- The nut holds a removable valve pod on a plastic housing. Users undo it with bare fingers each time they clean the valve.
- Datum: the rear face of the pod's flange, when seated.
- Pod: the flange is 37 mm across and 2 thick. Ahead of it everything is up to 35.2 mm across, and the nut must slip off over that.
- Housing: outside thread 39 × 1.5, from 13.5 to 4.5 mm behind the datum. Behind the thread the tube is slightly larger than 39.
- Tightening by hand takes 1.5 N m and gives about 180 N of clamping force.
- The instrument's deck lies 44 mm below the axis, and fingers need about 20 mm.
- Solvent may splash it: water, methanol or acetonitrile.
- Make 3,000 a year.

Fingers need grip and room: 18 ribs bring the nut to 45 mm across, which leaves 21.5 mm above the deck. At that radius 1.5 N m is 67 N at the fingers. The ribs run along the axis, so the mould opens without slides; the inside thread comes off an unscrewing core. Glass-filled PA6 stands the solvents and the thread load.

The front lip has a bore of 35.6 mm. It clears the pod by 0.2 mm all round and catches the flange by 0.7 mm. That ring of about 80 mm² carries 180 N at 2.3 MPa. The lip is 3.5 mm thick.

The thread is 9 mm long and overlaps the housing's by 7.5 mm, or five turns. A plain mouth of 3.5 mm guides the nut on before the thread starts. The whole nut is 21 mm long.

The part in CadQuery (millimetres):

```python
"""Hand nut, built along z from its rear face, with the lip in front.

With the pod seated, the datum (the rear face of its flange) is at z = 15.5.
"""

import cadquery as cq

DRAFT = 0.6
THREAD_D = 39
NUT_L, NUT_D, NUT_BARREL, NUT_FRONT_D, NUT_LIP_D, NUT_LIP_T = 21, 43.2, 15.5, 38.4, 35.6, 3.5
RIBS, RIB_D, RIB_TIP_D = 18, 2.8, 45
NUT_MOUTH, NUT_THREAD_END, NUT_BORE = 3.5, 12.5, 37.3  # a pitch of thread is to spare at each end


def turned(*points):
    """A solid of revolution about z from its (radius, z) outline."""
    return cq.Workplane("XZ").polyline(points).close().revolve(360, (0, 0, 0), (0, 1, 0))


lip = NUT_L - NUT_LIP_T
nut = turned((0, 0), (NUT_D / 2, 0), (NUT_D / 2 - 0.25, NUT_L), (0, NUT_L))
ribs = (
    cq.Workplane("XY")
    .polarArray((RIB_TIP_D - RIB_D) / 2, 0, 360, RIBS)
    .circle(RIB_D / 2)
    .extrude(NUT_L, taper=DRAFT)
)
shoulder = (  # the rounded shoulder
    cq.Workplane("XZ")
    .moveTo(RIB_TIP_D / 2, NUT_BARREL - 1.5)
    .radiusArc((NUT_FRONT_D / 2, NUT_L), -14)
    .lineTo(NUT_D, NUT_L)
    .lineTo(NUT_D, NUT_BARREL - 1.5)
    .close()
    .revolve(360, (0, 0, 0), (0, 1, 0))
)
bore = turned((0, 0), (THREAD_D / 2 + 0.4, 0), (THREAD_D / 2 + 0.3, NUT_MOUTH - 0.3), (THREAD_D / 2, NUT_MOUTH), (THREAD_D / 2, NUT_THREAD_END),
              (NUT_BORE / 2 + 0.05, NUT_THREAD_END + 0.5), (NUT_BORE / 2, lip), (NUT_LIP_D / 2, lip), (NUT_LIP_D / 2 + 0.1, NUT_L), (0, NUT_L))

result = nut.union(ribs).cut(shoulder).cut(bore)
```
